A satellite antenna with a built-in compass has to stand clear of the motor cables. These run in a level tube below it, and that tube's axis is the datum.

The base has an upright seat, 5.1 mm wide and 15 mm deep, whose mouth is 49 mm above the datum. The antenna's own seat is 5.1 mm wide and 9 mm deep, and the antenna weighs 28 g. Keep it at least 110 mm above the datum, with the mast's top below 150 mm. Its cable runs outside.

Expect sideways knocks of 10 N at the top, and spray. The compass must not be disturbed. Yearly quantity: 100.

Steel near a compass is out, so it is aluminium. The two seats ask for 5 mm, with 0.1 mm left for adhesive. At that size I use solid rod, because a tube would save only a gram or two.

Sawn to 97 mm, the rod fills both seats and shows 73 mm between them. Its top comes 131 mm above the datum and the antenna's lower edge 122 mm, inside both limits.

A 10 N knock at the top bends it by 0.82 N m at the base's mouth, which is 67 MPa. 7075-T6 yields at about 500, so it springs back even from a knock several times harder. It has no holes or threads. Anodising keeps the spray off.

CAD program (OpenSCAD, mm):

```openscad
// Mast. Its foot lies on z = 0, which is 34 mm above the axis of the cable tube.

$fn = 96;

ARM_Z = 395;
MAST_BASE_H = 24;
MAST_SEAT = 15;
MAST_D = 5;
MAST_TOP = 526;
MAST_DECK = 25;

MAST_FROM = MAST_DECK + MAST_BASE_H - MAST_SEAT;

cylinder(d = MAST_D, h = MAST_TOP - ARM_Z - MAST_FROM);
```
